- Main deck of a small four-rotor aircraft. It clamps the rotor arms from above and carries the equipment.
- Datum: midway between the rotors, nose toward -y, mm.
- Below: four arm roots 6 thick, then a 2.5 plate. M3 clamp screws at (±20, ±25) and (±18, 0); 2 mm locating pins at (0, ±19).
- Above: M3 posts at (±20, ±25) and (±16, 75.5).
- Circuit boards on M3 screws at (±10, ±10), driven from below. Arm vibration should reach them as little as possible.
- Camera frame: M3 from below at (±14, -85) and (±14, -94.5).
- Equipment bays centred at (0, 50) and (0, -52), each with square patterns of 20 (M2), 25.5 (M1.6) and 30.5 (M3).
- Each rotor lifts 16 N at (±90, ±70).
- Outdoor use with crashes; low mass matters. 2,000 a year.

One flat plate can reach every interface, so I rout it from 2.5 mm carbon-epoxy sheet, listed as phenolic laminate. It is about 179 long and 50 wide.

With the lower plate it forms two skins 8.5 apart. Two arms on one side give 2 × 16 × 80 / 8.5 = 300 N in each skin at the stack screws. Over roughly 110 mm² that is under 3 MPa.

Laminate this thin holds an M3 thread poorly. Twelve 4.5 holes therefore take press nuts at the clamp, post and stack positions. The camera frame and the bays get plain clearance holes.

A curved slot, 1.7 wide, runs round the outer side of each stack hole at a radius of 5, so the board's seat can flex apart from the clamped area.

Windows lighten both bays. They leave diagonal braces about 9 wide, and all three square patterns fall on those diagonals.

The part in build123d (millimetres):

```python
"""Bottom plate."""

import math
from build123d import *

POST_X, POST_Y, TAIL_X, TAIL_Y = 20, 25, 16, 75.5
BOTTOM_T = 2.5
QUARTERS = [(1, -1), (-1, -1), (-1, 1), (1, 1)]
POSTS = [(sx * POST_X, sy * POST_Y) for sx, sy in QUARTERS]
TAIL_POSTS = [(TAIL_X, TAIL_Y), (-TAIL_X, TAIL_Y)]
SEAM_X = 18
SEAMS = [(SEAM_X, 0), (-SEAM_X, 0)]
STACK_PITCH = 20  # 20 x 20 flight stack pattern
STACK = [(sx * STACK_PITCH / 2, sy * STACK_PITCH / 2) for sx, sy in QUARTERS]
M3_CLEAR = 3.2
M2_CLEAR = 2.2
M16_CLEAR = 1.8
NUT_HOLE = 4.5
BOTTOM_OUTLINE = [(0, 76.3, 60), (20.8, 80.5, 4), (21.3, 58, 120), (25, 28, 12), (22.8, 0, 120), (25, -31, 12), (19.8, -68, 200), (18.8, -99.4, 2.5), (0, -96.4, 70)]
REAR_BAY, FRONT_BAY, BRACE = 50, -52, 6.3
BAY_PATTERNS = [(20, M2_CLEAR), (25.5, M16_CLEAR), (30.5, M3_CLEAR)]  # the three usual board patterns
BAY_SIDE, BAY_END, BAY_INNER, WINDOW_R = 16, 20.5, 21.5, 1.2
NOSE_WINDOW_X, NOSE_WINDOW_Y = 10, -89.5
FLEX_R, FLEX_W, FLEX_LEG = 5, 1.7, 5  # slots that isolate the stack's seats
PIN_CLEAR = 2.1
PIN_Y = 19
PINS = [(0, PIN_Y), (0, -PIN_Y)]
CAGE_GAP = 23
CHEEK_T = 5
CHEEK_X = (CAGE_GAP + CHEEK_T) / 2
CHEEK_FEET_YS = (-94.5, -85)


def rounded(corners, grow=0):
    """A face through corners (x, y, radius), standing off from them by grow."""
    if sum(a[0] * b[1] - b[0] * a[1] for a, b in zip(corners, corners[1:] + corners[:1])) < 0:
        corners = corners[::-1]
    points, radii = [], []
    for before, corner, after in zip(corners[-1:] + corners, corners, corners[1:] + corners[:1]):
        here = Vector(corner[:2])
        a, b = (here - Vector(before[:2])).normalized(), (Vector(after[:2]) - here).normalized()
        points.append(here + Vector(a.Y + b.Y, -a.X - b.X) * (grow / (1 + a.dot(b))))
        radii.append(corner[2] and corner[2] + (grow if a.cross(b).Z > 0 else -grow))
    with BuildSketch() as sketch:
        with BuildLine():
            FilletPolyline(points, radius=radii, close=True)
        make_face()
    return sketch.sketch.face()


def both_sides(half):
    """The corners of a half outline, followed by their mirror images."""
    return half + [(-x, y, r) for x, y, r in reversed(half) if x]


def polar(radius, angle):
    return radius * math.cos(math.radians(angle)), radius * math.sin(math.radians(angle))


def square(pitch, y):
    return [(sx * pitch / 2, y + sy * pitch / 2) for sx, sy in QUARTERS]


CHEEK_SCREWS = [(sx * CHEEK_X, y) for y in CHEEK_FEET_YS for sx in (1, -1)]


def bottom_openings():
    def wedge(reach):
        return rounded([(0, BRACE, WINDOW_R), (reach - BRACE, reach, WINDOW_R), (BRACE - reach, reach, WINDOW_R)])

    with BuildSketch() as openings:
        for y, angle, reach in [(REAR_BAY, 0, BAY_END), (REAR_BAY, 180, BAY_INNER), (FRONT_BAY, 0, BAY_INNER), *[(y, a, BAY_SIDE) for y in (REAR_BAY, FRONT_BAY) for a in (90, -90)]]:
            add(Location((0, y), angle) * wedge(reach))
        add(rounded(both_sides([(0, FRONT_BAY - BRACE, WINDOW_R), (NOSE_WINDOW_X, FRONT_BAY - BRACE - NOSE_WINDOW_X, WINDOW_R), (NOSE_WINDOW_X, NOSE_WINDOW_Y, WINDOW_R)])))
        for (sx, sy), (x, y) in zip(QUARTERS, STACK):
            SlotCenterPoint((x - sx * FLEX_LEG / 2, y + sy * FLEX_R), (x, y + sy * FLEX_R), FLEX_W)
            SlotCenterPoint((x + sx * FLEX_R, y - sy * FLEX_LEG / 2), (x + sx * FLEX_R, y), FLEX_W)
            dx, dy = polar(FLEX_R, 45)
            SlotArc(Edge.make_three_point_arc((x, y + sy * FLEX_R), (x + sx * dx, y + sy * dy), (x + sx * FLEX_R, y)), FLEX_W)
    return openings.sketch


with BuildPart() as plate:
    extrude(rounded(both_sides(BOTTOM_OUTLINE)), BOTTOM_T)
    extrude(bottom_openings(), BOTTOM_T, dir=(0, 0, 1), mode=Mode.SUBTRACT)
    with Locations(POSTS + TAIL_POSTS + SEAMS + STACK):
        Hole(NUT_HOLE / 2)
    with Locations(CHEEK_SCREWS):
        Hole(M3_CLEAR / 2)
    with Locations(PINS):
        Hole(PIN_CLEAR / 2)
    for pitch, d in BAY_PATTERNS:
        with Locations(square(pitch, REAR_BAY) + square(pitch, FRONT_BAY)):
            Hole(d / 2)

result = plate.part
```
